Three needle valves sit in the tip of a sealing gun; design their housing, 300 a year. Zero is the middle of its rear face.

Behind is a 45 mm square manifold: 4 mm sealant ports for feed and return at (±13, 7.5), four M5 threads on a 34 mm square, 3 mm pins at (±19, 3). In front is a nozzle head with the same screws and pins, and valve seats at (0, 11.5) and (±10, -5.8).

Each valve is a stack from the rear face: washer 1.2 mm, spring 21 long and 15 across, piston 18 across and 6 long, its nose 6 across and 11 long, then 17.8 mm of a 1.5 mm needle, up to the seat. It draws back 1.5 mm. Pilot air at 6 bar arrives in front of the piston through its tail. Sealant reaches 310 bar and must never enter the air side. Stay within 50 mm square.

The stack sets the length: 1.2 + 21 + 6 + 11 + 17.8 = 57 mm. The section is 45 mm square, like its neighbours. I mill it from 303 stainless bar and drill the slanting and cross holes in a jig.

Three 18 mm cylinders, 30 mm deep, leave 1.9 mm between them, which is enough for 6 bar. The sealant ports pass 2.6 mm from the nearest cylinder; at 310 bar that wall sees about 45 MPa.

In front, each needle stands in its own 6 mm chamber, and 3 mm slanting holes link the chambers to feed and return. Each chamber has its own O-ring in a 9 mm recess. That keeps the lifting force to 3 × 63.6 mm² × 31 MPa = 5.9 kN on the four screws.

Each needle has two seals, a packing against sealant and an O-ring against air. A 1.5 mm weep hole between them lets either leak out to the side. Three 2 mm holes vent the springs.

The part in build123d (millimetres):

```python
"""Valve block. Z runs forward from the flange that carries the gun, so the middle of the rear face, the brief's zero, lies at (0, 0, 519)."""

import math
from typing import NamedTuple
from build123d import *

lead_in = 0.6
pin_slip = 0.02  # a piece that slips over round dowels is reamed so much larger
pitches = {3: 0.5, 4: 0.7, 5: 0.8, 6: 1, 8: 1.25, 10: 1.5, 12: 1.75}
clearance = {3: 3.4, 4: 4.5, 5: 5.5, 6: 6.6, 8: 9, 10: 11, 16: 16.5}
ways = {"+X": (1, 0, 0), "-X": (-1, 0, 0), "+Y": (0, 1, 0), "-Y": (0, -1, 0), "+Z": (0, 0, 1), "-Z": (0, 0, -1)}
UP = (Align.CENTER, Align.CENTER, Align.MIN)


def facing(way, x=0, y=0, z=0):
    """The plane through a point that looks along one of the axes."""
    return Plane((x, y, z), (0, 1, 0) if way[1] == "X" else (1, 0, 0), ways[way])


def polar(r, angle):
    return r * math.cos(math.radians(angle)), r * math.sin(math.radians(angle))


def corners(length, width):
    return [(x * length / 2, y * width / 2) for x in (-1, 1) for y in (-1, 1)]


def outline(points):
    """A face through points (x, y), or (x, y, radius) at a rounded corner."""
    spots, runs = [Vector(p[0], p[1]) for p in points], []
    for k, (here, point) in enumerate(zip(spots, points)):
        back, on = (spots[k - 1] - here).normalized(), (spots[(k + 1) % len(spots)] - here).normalized()
        if len(point) == 2:
            runs.append([here])
            continue
        half = math.radians(back.get_angle(on)) / 2
        reach, rise = point[2] / math.tan(half), point[2] / math.sin(half) - point[2]
        runs.append([here + back * reach, here + (back + on).normalized() * rise, here + on * reach])
    edges = []
    for run, following in zip(runs, runs[1:] + runs[:1]):
        if len(run) == 3:
            edges.append(Edge.make_three_point_arc(*run))
        if (following[0] - run[-1]).length > 1e-6:
            edges.append(Edge.make_line(run[-1], following[0]))
    face = Face(Wire(edges))
    return face if face.normal_at().Z > 0 else -face


def spin(points, plane=Plane.XY, mode=Mode.ADD):
    """Revolves a (radius, height) profile about the plane's normal."""
    upright = Plane(plane.origin, plane.x_dir, -plane.y_dir)
    revolve(upright * outline(points), Axis(plane.origin, plane.z_dir), mode=mode)


class Flat(NamedTuple):
    """A milled rectangle: its floor, and all that stands up to rise above it. With a corner radius it has walls; lead: with a lead-in chamfer."""
    floor: Plane
    length: float
    width: float
    rise: float
    corner: float = 0
    lead: bool = False


class Seat(NamedTuple):
    """A milled round floor. hole: what is open already; island: a spigot that is left; wall: False where it runs out; lead: with a lead-in chamfer."""
    floor: Plane
    d: float
    rise: float
    hole: float = 0
    island: float = 0
    wall: bool = True
    lead: bool = False


class Holes(NamedTuple):
    """Holes that run into a face: drill, ream, sink (flat bottom) or tap; blind ones end in the drill's point."""
    kind: str
    face: Plane
    points: list
    d: float
    depth: float
    through: bool = False
    fine: float = 0

    @property
    def pitch(self):
        return self.fine or pitches[self.d]

    @property
    def drill(self):
        return self.d - self.pitch if self.kind == "tap" else self.d

    @property
    def drill_depth(self):
        return self.depth + (3 * self.pitch if self.kind == "tap" and not self.through else 0)


def machine(features):
    """Cuts flats, seats and holes into the part that is being built."""
    for f in features:
        if isinstance(f, Flat):
            with BuildSketch(f.floor) as pocket:
                RectangleRounded(f.length, f.width, f.corner) if f.corner else Rectangle(f.length, f.width)
            extrude(f.floor * pocket.sketch_local, f.rise, mode=Mode.SUBTRACT)
            if f.lead:
                extrude(f.floor.offset(f.rise - lead_in) * pocket.sketch_local, lead_in, taper=-45, mode=Mode.SUBTRACT)
        elif isinstance(f, Seat):
            inner, outer, under = f.island / 2, f.d / 2, f.rise - lead_in
            mouth = [(outer, under), (outer + lead_in, f.rise)] if f.lead and not f.island else [(outer, f.rise)]
            spigot = [(inner - lead_in, f.rise), (inner, under)] if f.lead and f.island else [(inner, f.rise)]
            spin([(inner, 0), (outer, 0), *mouth, *spigot], f.floor, Mode.SUBTRACT)
        else:
            point = 0 if f.through or f.kind == "sink" else 0.18 * f.drill  # 140 degrees
            core = [(f.drill / 2, -f.depth), (f.drill / 2, -f.drill_depth)] if f.drill_depth > f.depth else []
            profile = [(0, 1), (f.d / 2, 1), (f.d / 2, -f.depth), *core, (0, -f.drill_depth - point)]
            hole = Solid.revolve(Plane.XZ * outline(profile), 360, Axis.Z)
            add([f.face.location * Pos(x, y) * hole for x, y in f.points], mode=Mode.SUBTRACT)


def bore(floor, d, depth, hole=0):
    return Seat(floor, d, depth, hole, lead=True)


def clear(face, points, size, depth):
    return Holes("drill", face, points, clearance[size], depth, True)


middle = [(0, 0)]
block_size = 45
block_back = 519
block_front = 576
air_angles = (90, 210, 330)
sealant_angles = (30, 150)
block_pins = [(-19, 3), (19, 3)]
small_dowel = (3, 16)
sealant_ports = [polar(15, a) for a in sealant_angles]
port_d = 4
block_screws = corners(34, 34)
needle_places = [polar(11.5, a) for a in air_angles]
needle_d = 1.5
cylinder_d = 18
cylinder_floor = block_back + 30
spring_washer, valve_spring = (5.3, 15, 1.2), {"wire": 1.8, "outer": 15, "active_coils": 7, "free_length": 36, "fitted_length": 21}
spring_foot = block_back + spring_washer[2]
piston_back = spring_foot + valve_spring["fitted_length"]
piston_nose = piston_back + 17
packing = (needle_d, 5, 3)
nose_floor, needle_seal, weep_d = piston_nose + 1.3, (3.2, 1.3), 1.5
chamber_d, chamber_floor, head_seal, feed_d = 6, block_front - 9, (9, 1.2), 3
chamber_feeds, port_end = [(0, 0), (0, 1), (1, 1), (2, 0)], block_front - 16  # chamber and port


def from_behind(points):
    """The same places, in a plane that looks toward -Z."""
    return [(x, -y) for x, y in points]


block_rear, block_face, chamber = facing("-Z", z=block_back), facing("+Z", z=block_front), facing("+Z", z=chamber_floor)
block_cuts = [
    *[Seat(facing("+Z", x, y, chamber_floor), chamber_d, block_front - chamber_floor) for x, y in needle_places],
    Holes("sink", block_face, needle_places, *head_seal),
    Holes("sink", chamber, needle_places, *packing[1:]),
    Holes("ream", block_face, block_pins, small_dowel[0], 9),
    clear(block_face, block_screws, 5, block_front - block_back),
    *[bore(facing("-Z", x, y, cylinder_floor), cylinder_d, cylinder_floor - block_back) for x, y in needle_places],
    Holes("sink", facing("-Z", z=cylinder_floor), from_behind(needle_places), 8, nose_floor - cylinder_floor),
    Holes("sink", facing("-Z", z=cylinder_floor), from_behind(needle_places), needle_seal[0], nose_floor + needle_seal[1] - cylinder_floor),
    Holes("drill", chamber, needle_places, needle_d + 0.1, chamber_floor - nose_floor - 1, True),
    Holes("drill", block_rear, from_behind(sealant_ports), port_d, port_end + 1 - block_back),
    Holes("ream", block_rear, from_behind(block_pins), small_dowel[0] + pin_slip, 9),
]


def feed_hole(needle, port):
    """Drilled through the chamber's mouth, under the seat of its O-ring."""
    start, stop = Vector(*needle_places[needle], block_front - 2), Vector(*sealant_ports[port], port_end)
    return Holes("drill", Plane(start, z_dir=start - stop), middle, feed_d, (start - stop).length)


block_jig_holes = [feed_hole(*pair) for pair in chamber_feeds]
block_flanks = [("+Y", (0, block_size / 2)), ("-X", (-block_size / 2, needle_places[1][1])), ("+X", (block_size / 2, needle_places[2][1]))]  # beside each needle
block_jig_holes += [Holes("drill", facing(way, *spot, block_back + 8), middle, 2, 6, True) for way, spot in block_flanks]  # they vent the springs' rooms
weep_z = (nose_floor + needle_seal[1] + chamber_floor - packing[2]) / 2
block_jig_holes += [Holes("drill", facing(way, *spot, weep_z), middle, weep_d, math.dist(spot, needle), True) for (way, spot), needle in zip(block_flanks, needle_places)]

with BuildPart() as block:
    with Locations((0, 0, block_back)):
        Box(block_size, block_size, block_front - block_back, align=UP)
    machine(block_cuts + block_jig_holes)

result = block.part
```
